One upright shaft carries a quadcopter's rotor and its drive gear. Take z = 0 at the lower face of the lower bearing.

- Bearings: two, 3 x 6 x 2 mm, inner rings 4.1 mm across, at z 0 to 2 and 5.8 to 7.8. The shaft goes in from below and must slide through.
- Gear: rests on the upper bearing. Its bore is 3.03 mm, with flats 2.54 mm apart from z 11.3 to 14.4, and ramps onto them from 10.5.
- Rotor: nylon, same bore and flats from z 14.7. The bore narrows between 21.5 and 22.0 to a 2.44 mm hole through the hub's floor, whose top is at 23.1.
- An M1.6 x 5 button head screw from above keeps the rotor on. It must not crush the nylon or load the bearings.

Lift is 0.45 N upward, torque 11.5 mN m, speed 5,000 rpm. Someone has to hold the shaft from below while the screw is tightened. Damp grass is normal. 400,000 a year.

Lift pulls the shaft upward, so it needs a head at the bottom, and a headed pin is what cold heading makes with little waste. Stainless wire stands the damp. The journal is then ground to 2.99 mm, which slides through the 3 mm bearings.

The head is 5.0 mm across and 0.7 mm thick. A step 3.9 mm wide and 0.2 mm high keeps it off the outer ring, so lift enters the inner ring alone. A 0.6 mm slot in the head takes a flat driver.

Two flats, 2.5 mm apart, start at z = 10.2, just below the gear's ramps, and drive both gear and rotor.

At the top a short cone leads to a 2.4 mm spigot that ends at 23.1, level with the hub's floor. The screw's head therefore stops on steel. The M1.6 thread is 5.6 mm deep for a 5 mm screw. It leaves 0.4 mm of wall in the spigot, the thinnest place, so the screw wants a light hand.

The model, in build123d:

```python
"""Rotor shaft. Its head carries the rotor's lift into the lower bearing's inner ring.

Heights count from the ground under the quadcopter: the brief's z = 0, the lower bearing's lower face, is BOSS_BOTTOM = 18.5 here.
"""

from build123d import *

GEAR_Z = 28.7
BOSS_BOTTOM = 18.5
SHAFT_D, SHAFT_TOP = 2.99, 41.6
SPIGOT_D, SPIGOT_L, SPIGOT_CONE = 2.4, 1.1, 0.5  # the shaft's end passes through the hub's floor, and the screw's head stops on steel
SHAFT_HEAD_D, SHAFT_HEAD_H, SHAFT_STEP_D, SHAFT_STEP_H = 5.0, 0.7, 3.9, 0.2
SHAFT_SLOT_W, SHAFT_SLOT_H = 0.6, 0.35  # a driver holds the shaft up by this slot and turns its flats into gear and rotor
SHAFT_FLATS = 2.5
FLATS_Z = GEAR_Z
SCREW_D = 1.6
TAP_DRILL, TAP_DEPTH, TAP_DRILL_DEPTH = 1.25, 5.6, 6.6
UP = (Align.CENTER, Align.CENTER, Align.MIN)


def outline(points, plane=Plane.XY, radius=0.0, grow=0.0):
    """A polygon on a plane, grown all round and with rounded corners."""
    turn = sum(a[0] * b[1] - a[1] * b[0] for a, b in zip(points, [*points[1:], points[0]]))
    with BuildSketch(plane) as sketch:
        Polygon(*(points if turn > 0 else points[::-1]), align=None)
        if grow:
            offset(amount=grow, kind=Kind.INTERSECTION)
        if radius:
            fillet(sketch.vertices(), radius)
    return sketch.sketch


def shaft_profile(grow=0.0):
    """The shaft's upper end, from its full diameter to the tip."""
    cone = SHAFT_TOP - SPIGOT_L
    return [(SHAFT_D / 2 + grow, cone - SPIGOT_CONE), (SPIGOT_D / 2 + grow, cone), (SPIGOT_D / 2 + grow, SHAFT_TOP), (0, SHAFT_TOP)]


step = BOSS_BOTTOM - SHAFT_STEP_H
with BuildPart() as shaft:
    profile = [(0, step - SHAFT_HEAD_H), (SHAFT_HEAD_D / 2 - 0.2, step - SHAFT_HEAD_H), (SHAFT_HEAD_D / 2, step - SHAFT_HEAD_H + 0.2), (SHAFT_HEAD_D / 2, step), (SHAFT_STEP_D / 2, step),
               (SHAFT_STEP_D / 2, BOSS_BOTTOM), (SHAFT_D / 2, BOSS_BOTTOM), *shaft_profile()]
    revolve(outline(profile, Plane.XZ), Axis.Z)
    with Locations([(0, side * (SHAFT_FLATS / 2 + 1), FLATS_Z) for side in (1, -1)]):
        Box(4, 2, SHAFT_TOP - FLATS_Z, align=UP, mode=Mode.SUBTRACT)
    with Locations((0, 0, step - SHAFT_HEAD_H)):
        Box(2 * SHAFT_HEAD_D, SHAFT_SLOT_W, SHAFT_SLOT_H, align=UP, mode=Mode.SUBTRACT)
    with Locations((0, 0, SHAFT_TOP)):
        Hole(SCREW_D / 2, TAP_DEPTH)
        Hole(TAP_DRILL / 2, TAP_DRILL_DEPTH)

result = shaft.part
```
